Behind the slots in a console's belly sits a small loudspeaker for voice prompts. This part holds it on the inside of the moulded front.

- Datum: the loudspeaker's axis.
- The front has four bosses, 8.4 mm thick, with their ends in one plane, at ±62 mm across and ±38 mm up. They take 4.2 mm tapping screws, driven from behind.
- The loudspeaker has a 66 × 66 mm flange with 3.6 mm holes on a 53 × 53 mm pattern, needs a 61 mm cut-out, and reaches 33 mm back. It weighs about 140 g.
- It goes in from the front side, before the assembly is screwed to the bosses, and must be replaceable.
- It must not rattle.
- Indoor air, 2,000 a year.

A flat plate covers both hole patterns, so nothing needs folding. I cut it by laser from 1.5 mm galvanised steel, which needs no paint indoors and no press tool for 2,000 a year.

The outline is 140 × 92 mm with 6 mm corners. That leaves 8 mm from the centre of each boss screw to the edge. The boss holes are 4.5 mm, for the 4.2 mm screws.

The loudspeaker's flange lies on the front face and its basket passes the 61 mm cut-out. Its four M3 screws go into self-clinching nuts pressed in from behind, in 4.2 mm holes, so a replacement needs no loose nuts and the thread survives several changes. Between each of these holes and the cut-out 4.9 mm of steel remains.

The part in CadQuery (millimetres):

```python
"""Speaker baffle."""

import cadquery as cq

M4_CLEAR = 4.5
BAFFLE_SCREWS = (124, 76)
PANEL_T = 1.5
CLINCH_HOLE = {3: 4.2, 4: 5.4, 5: 6.4}
BAFFLE = (140, 92)
SPEAKER_CUT = 61  # cut-out
SPEAKER_PITCH = 53  # between the screw holes, both ways

result = (
    cq.Workplane("XY")
    .box(*BAFFLE, PANEL_T, centered=(True, True, False))
    .edges("|Z")
    .fillet(6)
    .faces(">Z")
    .workplane(origin=(0, 0, PANEL_T))
    .tag("front")
    .hole(SPEAKER_CUT)
    .workplaneFromTagged("front")
    .rarray(*BAFFLE_SCREWS, 2, 2)
    .hole(M4_CLEAR)
    .workplaneFromTagged("front")
    .rarray(SPEAKER_PITCH, SPEAKER_PITCH, 2, 2)
    .hole(CLINCH_HOLE[3])
)
```
